This is the base of a small driverless carrier, 100 a year. Loaded it weighs 110 kg, with its centre of mass 560 mm up, so weight down here is welcome.

Datum: middle of the drive axle, x to the right, y forward.
- Four 30 mm square posts at (±133, ±120) stand on its top, 45 mm above the floor. Each has two M6 threads at y ±9 and two 4 mm dowels at x ±9.5, and must stand square. The front ones pass on up to 180 N of wheel thrust.
- Drive wheels 200 × 40 at x ±200, axle 100 mm up, move 12 mm up and down and are drawn 20 mm outward off their shafts.
- Castors at (±190, ±192) sweep 94 mm circles.
- M6 standoffs at (±140, ±236).
- Spring buffers, M6, at (±163, −62).
- Charging contacts: M6 at (±50, −110), lead between them.
- An M30 switch at (−85, 118).
- Light leads at (±218, ±134).
- The bumper's face lies at y ±328 and must yield 20 mm.

The carrier is tall, so this plate is ballast as well as base. In 8 mm steel it weighs about 13 kg; aluminium would give a third of that.

It is laser-cut. The dowel holes are then reamed to 4 mm, because they set the posts square, and the four standoff holes are tapped M6 straight into the plate.

The wheel openings are 70 × 196 mm and run from x = 172 to 242. That leaves 22 mm outside the wheel, enough to draw it off. Lengthwise they clear the wheel at its lowest, when it cuts the plate's top about 180 mm long. Only a narrow strip, 14 mm at the middle, remains outside them.

The castors get 96 mm circles, which break out through the plate's edge; the sharp points left there are rounded to 2 mm. The ends stop at y = ±290, 38 mm behind the bumper's face, so the plate stays out of its 20 mm stroke.

The model, in CadQuery:

```python
"""Floor plate. x and y count from the middle of the drive axle; z = 0 is the plate's underside, 37 above the floor and 63 below the axle."""

import math
import cadquery as cq

FLOOR_T = 8  # thickness; its weight keeps the centre of mass low
FLOOR_ROW = (256, 290, 209, 245, 7)  # its ends and corners stay behind the bumper's stroke
POST, POST_X, POST_Y = 30, 133, 120
POST_FACE_X = POST_X + POST / 2
POST_SCREWS, POST_DOWELS, POST_DOWEL = [(0, 9), (0, -9)], [(9.5, 0), (-9.5, 0)], (4, 14)  # the dowels square each post, and with it the wheel's axis
CASTOR_X, CASTOR_Y, CASTOR_WELL = 190, 192, 96  # low twin castors stand in the very corners, and swivel under the bumper's roof
BRIDGE_POST = (140, 236)
CHARGER_Y = -110
CHARGER_HOLES = 100
CHARGER_WAY = 16
STATION_AT = (-85, 118)
STATION_D = 30
LIGHT_FEED = (218, 134)
LIGHT_WAY = 10
WHEEL_WELL, WELL_R, WELL_X = (70, 196), 16, 207  # wide enough to draw the wheel off its shaft
ARM_IN = POST_FACE_X + 1
ARM_T = 27.8
SPRING_Y = -62
SPRING_PLACES = [(k * (ARM_IN + ARM_T / 2), SPRING_Y) for k in (1, -1)]
CLEAR = {3: 3.4, 4: 4.5, 5: 5.5, 6: 6.6, 8: 9, 12: 13}


def corners(x, y):
    return [(i * x, j * y) for j in (1, -1) for i in (1, -1)]


def plan(row):
    """The plate's outline, four arcs with rounded corners, as thick as the plate."""
    half_w, half_l, x, y, corner_r = row
    return (
        cq.Workplane("XY")
        .moveTo(x, -y)
        .threePointArc((half_w, 0), (x, y))
        .threePointArc((0, half_l), (-x, y))
        .threePointArc((-half_w, 0), (-x, -y))
        .threePointArc((0, -half_l), (x, -y))
        .close()
        .extrude(FLOOR_T)
        .edges("|Z")
        .fillet(corner_r)
    )


def wheel_wells():
    return (
        cq.Workplane("XY")
        .pushPoints([(WELL_X, 0), (-WELL_X, 0)])
        .rect(*WHEEL_WELL)
        .extrude(FLOOR_T)
        .edges("|Z")
        .fillet(WELL_R)
    )


def at_posts(points):
    return [(post_x + x, post_y + y) for post_x, post_y in corners(POST_X, POST_Y) for x, y in points]


def at_castor(edge):
    centre = edge.Center()
    return math.hypot(abs(centre.x) - CASTOR_X, abs(centre.y) - CASTOR_Y) < CASTOR_WELL / 2 + 0.1


castor_wells = cq.Workplane("XY").pushPoints(corners(CASTOR_X, CASTOR_Y)).circle(CASTOR_WELL / 2).extrude(FLOOR_T)

plate = plan(FLOOR_ROW).cut(castor_wells).edges("|Z").filter(at_castor).fillet(2).cut(wheel_wells())

for places, d in (
    (at_posts(POST_SCREWS), CLEAR[6]),
    (at_posts(POST_DOWELS), POST_DOWEL[0]),
    (corners(*LIGHT_FEED), LIGHT_WAY),
    ([STATION_AT], STATION_D + 0.5),
    (corners(*BRIDGE_POST), 6),
    (SPRING_PLACES, CLEAR[6]),
    ([(k * CHARGER_HOLES / 2, CHARGER_Y) for k in (1, -1)], CLEAR[6]),
    ([(0, CHARGER_Y)], CHARGER_WAY),
):
    plate = plate.cut(cq.Workplane("XY").pushPoints(places).circle(d / 2).extrude(FLOOR_T))

result = plate
```
